A satellite receiver with a compass stands on a thin mast above a drone's two top rails. This piece is the mast's footing. Datum: midway between the rail axes, at their height; x sideways, z up; mm.

- Rails: carbon tubes, 10 across, at x = ±33. The footing slides along them, then grips without scoring them.
- Mast foot: a flat flange, 25 across and 2 thick, centred, with M3 screws at x = ±9 driven from above.
- The battery's top lies at z = -22.5 below, so no nut can be held from there once the battery is in.
- In a heavy landing the receiver and mast push sideways with 1.5 N, 118 above the flange.
- The compass heading depends on this piece staying put.
- 50 a year; up to 60 °C in storage.

The side load is 1.5 × 118 = 177 N mm, about 14 N at the edge of the flange, so grip and access shape this piece more than strength. It is printed in PETG on its face, which makes the rail seats upright, round holes.

An 11 mm high bar joins two ears. Each ear wraps a rail in a 10.1 mm seat with a 1.2 mm slit, and an M3 screw 9.5 mm inboard pulls it shut. The bar's top lies 1 mm below the rail axes, and the 36 mm between the ears takes the flange.

All four nuts slide in from one face, into slots that stop them turning. A 2.2 mm floor keeps them from dropping on the battery, so every screw is driven from above with one key. The piece is 14 mm long along the rails.

CAD program (FreeCAD, mm):

```python
"""Mast saddle."""

import math

import FreeCAD as App
import Part
from FreeCAD import Vector

M3_CLEAR = 3.4  # in prints
NUT_TRAP = 5.8
NUT_SLOT_H = 4.3
TUBE_BORE = 10.1
RAIL_X = 33
SLIT, LEAD_IN = 1.2, 0.6
CLAMP_OFFSET = 9.5  # from a tube to the screw that shuts its seat
EAR_TOP, EAR_IN, EAR_NUT_Z = 9, 18, -5.5
SADDLE_T, SADDLE_TOP, SADDLE_DROP = 14, -1, 12
FITTING_HOLE_X = 9
SIDES = (1, -1)


def both_sides(half):
    """A closed outline from its right half."""
    return half + [(-x, y) for x, y in reversed(half) if x]


def lead_in(bore, mouth, inward):
    """Chamfers the mouth of a tube seat that runs along y."""
    return Part.makeCone(bore / 2 + LEAD_IN, bore / 2 - LEAD_IN, 2 * LEAD_IN, mouth, Vector(0, inward, 0))


def rail_bridge(outline, thickness, traps=()):
    """A bar with a slit ear on each rail. Origin on one face, midway between the rails and level with them; y runs through the piece."""
    screws = [(sx * (RAIL_X - CLAMP_OFFSET), thickness / 2) for sx in SIDES]

    points = [Vector(x, 0, z) for x, z in both_sides(outline)]
    bridge = Part.Face(Part.makePolygon(points + points[:1])).extrude(Vector(0, thickness, 0))
    for sx in SIDES:
        bridge = bridge.cut(Part.makeCylinder(TUBE_BORE / 2, thickness, Vector(sx * RAIL_X, 0, 0), Vector(0, 1, 0)))
    bridge = bridge.cut(Part.makeBox(2 * RAIL_X, thickness, SLIT, Vector(-RAIL_X, 0, -SLIT / 2)))

    for sx in SIDES:
        for y, inward in ((0, 1), (thickness, -1)):
            bridge = bridge.cut(lead_in(TUBE_BORE, Vector(sx * RAIL_X, y, 0), inward))

    corner = NUT_TRAP / 2 / math.cos(math.radians(30))
    for x, y in screws + list(traps):
        bridge = bridge.cut(Part.makeCylinder(M3_CLEAR / 2, SADDLE_DROP + EAR_TOP + 2, Vector(x, y, -SADDLE_DROP - 1)))
        # nuts slide in from the face opposite the origin and lie on a floor
        slot = [
            Vector(x - NUT_TRAP / 2, thickness, EAR_NUT_Z),
            Vector(x - NUT_TRAP / 2, y - corner / 2, EAR_NUT_Z),
            Vector(x, y - corner, EAR_NUT_Z),
            Vector(x + NUT_TRAP / 2, y - corner / 2, EAR_NUT_Z),
            Vector(x + NUT_TRAP / 2, thickness, EAR_NUT_Z),
        ]
        bridge = bridge.cut(Part.Face(Part.makePolygon(slot + slot[:1])).extrude(Vector(0, 0, -NUT_SLOT_H)))
    return bridge.removeSplitter()


outline = [(37, -SADDLE_DROP), (42, -6), (42, 4), (37, EAR_TOP), (EAR_IN + 2, EAR_TOP), (EAR_IN, EAR_TOP - 2), (EAR_IN, SADDLE_TOP)]

result = rail_bridge(outline, SADDLE_T, traps=[(sx * FITTING_HOLE_X, SADDLE_T / 2) for sx in SIDES])
Part.show(result)
```
